Fill the room under an underwater robot's electronics tube with something that lifts. The room's floor is a flat plate, height 0; the tube, 222 mm across, has its axis 191 mm above it. Two bulkheads 220 mm apart close the ends, and other floats stand 136 mm to each side of the middle.

Cables of 8 mm must pass lengthwise from bulkhead to bulkhead. They run 56 mm above the floor, 58, 82 and 106 mm from the middle. Three floats stand in a row between the bulkheads, 60 a year. They must bear 50 m of seawater for years without soaking, and stay put with no access once the tube is in.

Closed-cell PVC foam of 80 kg/m³ bears this depth, and a router cuts the outline from a slab without tooling.

The slab is 73 mm thick, so three fill 219 of the 220 mm between the bulkheads. Across, it is 271.4 mm wide and leaves 0.3 mm to the float on each side.

The section is a low block with a rib. The block is 38 mm high, which leaves the cables 14 mm of air below them. The rib, 80 mm wide, rises between the two bundles to the tube, and ends in a hollow 0.3 mm larger in radius. The tube therefore keeps the float down, its neighbours keep it in place, and it needs no screw or glue. The rib's roots have 10 mm radii, which suit the cutter and don't start cracks.

One float holds about 1.0 litre and lifts 1.0 × (1.025 - 0.08) = 0.95 kg.

The model, in CadQuery:

```python
"""Keel float. One slab under the tube; the cables lie on each side of its rib.
Drawn with y up and z lengthwise; the floor is at y = 60, and the tube's axis at y = 251"""

import cadquery as cq

PLATE = 20
LOWER_Z = 40
WAY_X = 85
WAY_W = 90
FLOAT_T = 73
KEEL_Z = 98
HULL_D = 222
HULL_Z = 251


def both_sides(corners):
    return [*corners, *[(-x, y) for x, y in reversed(corners)]]


FLOAT_PLAY, KEEL_X = 0.3, WAY_X + WAY_W / 2 + 6

edge, rib = KEEL_X - FLOAT_PLAY, WAY_X - WAY_W / 2

hull = cq.Workplane("XY").center(0, HULL_Z).circle(HULL_D / 2 + FLOAT_PLAY).extrude(FLOAT_T)

result = (
    cq.Workplane("XY")
    .polyline(both_sides([(edge, LOWER_Z + PLATE), (edge, KEEL_Z), (rib, KEEL_Z), (rib, HULL_Z)]))
    .close()
    .extrude(FLOAT_T)
    .edges("|Z")
    .edges(cq.selectors.BoxSelector((-rib - 1, KEEL_Z - 1, 0), (rib + 1, KEEL_Z + 1, FLOAT_T)))
    .fillet(10)
    .cut(hull)
)
```
